We need the flexible toothed cup of an 80:1 strain wave gear. At 3,000 r/min input it is bent oval 6,000 times a minute while it carries 52 N m. z = 0 is its seat on the output flange, rising to the open mouth.

- Flange: 33 mm recess, 1.7 mm deep; eight M5 screws on 24 mm, first at 0°, and four 2 mm pins on 20 mm, first at 22.5°.
- Clamp plate inside: 15.98 mm spigot. It bears at z = 3 out to 31 mm diameter.
- Wave bearing: 49 mm outside, z = 19.5 to 27.5, balls at 23.5, edge chamfer 0.4 mm. It pushes the wall out 0.318 mm at two opposite places.
- Ring gear: 162 teeth, module 0.3, 20° flanks, tips on 51.08 mm, gaps to 51.77 mm, z = 18 to 28.5. Elsewhere the housing bore is 53 mm.

Grease surrounds it. Play must be minimal. Yearly need: 3,000.

80:1 needs 160 teeth, two fewer than the ring. Tips on 51.04 mm clear the ring by 0.02 mm a side while the cup is round.

The wall must bend easily yet carry torque. The barrel is 0.3 mm thick, and the diaphragm thins from 0.40 mm at the boss to 0.25 mm at the knee, which spreads the bending. Shear beside the boss is 52,000 / (2π × 17² × 0.38) = 75 MPa.

The bent barrel flares toward its mouth, so the teeth taper the other way. They bear fully from the balls to the mouth; behind the balls the taper makes up only half the flare, so they ease off, by 0.04 mm at the rear end. They are 10 mm long and run out into the barrel over 2 mm. The mouth's 0.15 mm chamfer and the bearing's 0.4 mm exceed the wave, so the bearing can enter.

The boss is 32 mm across and 3 mm thick, with a 16 mm bore for the spigot. 42CrMo4 is tempered to 40 to 44 HRC first, since heat would warp the finished wall. It is drilled while thick, turned thin on a mandrel, hobbed and shot peened against fatigue.

The part in CadQuery (millimetres):

```python
"""Flexspline 50."""

import math
import cadquery as cq

EDGE = 0.3  # edge break and lead-in
PRESSURE_ANGLE = 20
DEDENDUM, TOPPING = 1.25, 0.1  # in modules; taken off the tips, in mm
WAVE = 1.06  # radial deflection over the balls, in modules
REAR_TAPER = 0.5  # behind the balls the teeth make up this share of the barrel's flare, so that they bear crowned
TIP_LAND = 1  # of full height behind the balls; from there the tips fall, so that a tooth enters its gap at the balls first
PIN = 2

# Frame size: teeth, flexspline wall and wave bearing
teeth = 160  # of the flexspline
module = 0.3
shift = 4.4  # of the profile, in modules
bore = 49  # of the flexspline, and the wave bearing's outside while it is round
wall = 0.3
diaphragm = (0.4, 0.25)  # thickness where it is clamped, and at the knee
band = 10  # length of the teeth
tip_relief = 0.1  # how far their tips have fallen at the rear end
blend = 2  # from the teeth down to the barrel
knee = 1  # radius between barrel and diaphragm
lead_in = 0.15  # chamfer of the mouth
width = 8  # of the wave bearing
inset = 1  # of the wave bearing behind the gear's face
mouth_inset = 0.3  # of the flexspline behind the gear's face

# A cup flexspline; z runs from the face of its boss to its mouth
length = 28.2
boss_d = 32
boss_t = 3
boss_bore = 16
screws = 8
circle = 24
hole = 5.5
pin_circle = 20
mouth = 0.2  # chamfer of the holes

wave = WAVE * module
flex_root = module * (teeth + 2 * shift - 2 * DEDENDUM)
flex_tip = module * (teeth + 2 * shift + 2) - 2 * TOPPING
rear_tip = flex_tip - 2 * tip_relief
ball_row = inset - mouth_inset + width / 2  # from the flexspline's mouth to the balls
barrel = bore + 2 * wall


# The barrel flares from the diaphragm, so the mouth moves out further than the balls push it.
# The teeth are tapered the other way: by as much from the balls to the mouth, where in mesh they lie along the ring's,
# and by half as much behind the balls
def relief(depth):
    """How much deeper the gaps are cut there than over the balls."""
    ahead = ball_row - depth
    flare = wave / (length - boss_t - ball_row)
    return flare * ahead * (1 if ahead > 0 else REAR_TAPER)


def C(size=EDGE):
    """A chamfer on a corner of a half section."""
    return cq.Sketch.chamfer, size


def R(size):
    """A radius on a corner of a half section."""
    return cq.Sketch.fillet, size


def half_section(*corners):
    """The half section of a turned piece, from its corners: diameter, z and perhaps C() or R()."""
    points = [(c[0] / 2, c[1]) for c in corners]
    section = cq.Sketch().polygon(points + points[:1])
    for d, z, (operation, size) in sorted((c for c in corners if len(c) == 3), key=lambda c: c[2][1]):
        section.reset().vertices(cq.selectors.NearestToPointSelector((d / 2, z, 0)))
        operation(section, size)
    return section.reset()


def polar(r, angle):
    return r * math.cos(math.radians(angle)), r * math.sin(math.radians(angle))


def tooth_outline(count, root, tip, half_width):
    """Corners of a toothed outline with a tooth on the x axis; half_width(d) is a tooth's half thickness."""
    half_root, half_tip = (math.degrees(2 * half_width(d) / d) for d in (root, tip))
    flanks = ((root, -half_root), (tip, -half_tip), (tip, half_tip), (root, half_root))
    return [polar(d / 2, 360 * k / count + a) for k in range(count) for d, a in flanks]


def flex_half_width(d):
    """Half the thickness of an involute tooth on the diameter d."""
    rack, involute = math.radians(PRESSURE_ANGLE), lambda a: math.tan(a) - a
    flank = math.acos(module * teeth * math.cos(rack) / d)
    return d / 2 * ((math.pi / 2 + 2 * shift * math.tan(rack)) / teeth + involute(rack) - involute(flank))


def flex_gaps():
    """One gap is drawn over the balls, extruded along its taper to both ends, and patterned. The hob rounds its root; it is drawn sharp"""
    middle = length - ball_row
    outline = tooth_outline(teeth, flex_root, flex_tip + TOPPING, flex_half_width)[2:6]
    gap = cq.Face.makeFromWires(cq.Wire.makePolygon([cq.Vector(x, y, middle) for x, y in outline], close=True))
    ahead, behind = (
        cq.Solid.extrudeLinear(gap, cq.Vector(*polar(-relief(depth), 180 / teeth), ball_row - depth))
        for depth in (0, band + blend)
    )
    cutter = ahead.fuse(behind)
    return cq.Workplane("XY").polarArray(0, 0, 360, teeth).eachpoint(lambda loc: cutter.moved(loc))


# Corners from the barrel's outside over the teeth to the bore
tooth_band = [
    (barrel, length - band - blend),
    (rear_tip, length - band),
    (flex_tip, length - ball_row - TIP_LAND),
    (flex_tip, length - ball_row),
    (flex_tip - 2 * relief(0), length, C(0.2)),
    (bore, length, C(lead_in)),
]

# The diaphragm thins toward the knee, so that the wave bends it evenly
at_boss, at_knee = diaphragm
cup_profile = [
    (boss_bore, 0, C()),
    (boss_d, 0, C()),
    (boss_d, boss_t - at_boss, R(knee)),
    (barrel, boss_t - at_knee, R(knee + wall)),
    *tooth_band,
    (bore, boss_t, R(knee)),
    (boss_bore, boss_t, C()),
]

boss_face = cq.Workplane(cq.Plane(origin=(0, 0, 0), xDir=(1, 0, 0), normal=(0, 0, -1)))

part = (
    cq.Workplane("XZ")
    .placeSketch(half_section(*cup_profile))
    .revolve(360, (0, 0, 0), (0, 1, 0))
    # boss holes
    .copyWorkplane(boss_face)
    .polarArray(circle / 2, 0, 360, screws)
    .cskHole(hole, hole + 2 * mouth, 90)
    # pin holes
    .copyWorkplane(boss_face)
    .polarArray(pin_circle / 2, -180 / screws, 360, screws // 2)
    .cskHole(PIN, PIN + 2 * mouth, 90)
    .cut(flex_gaps())
)

result = part
```
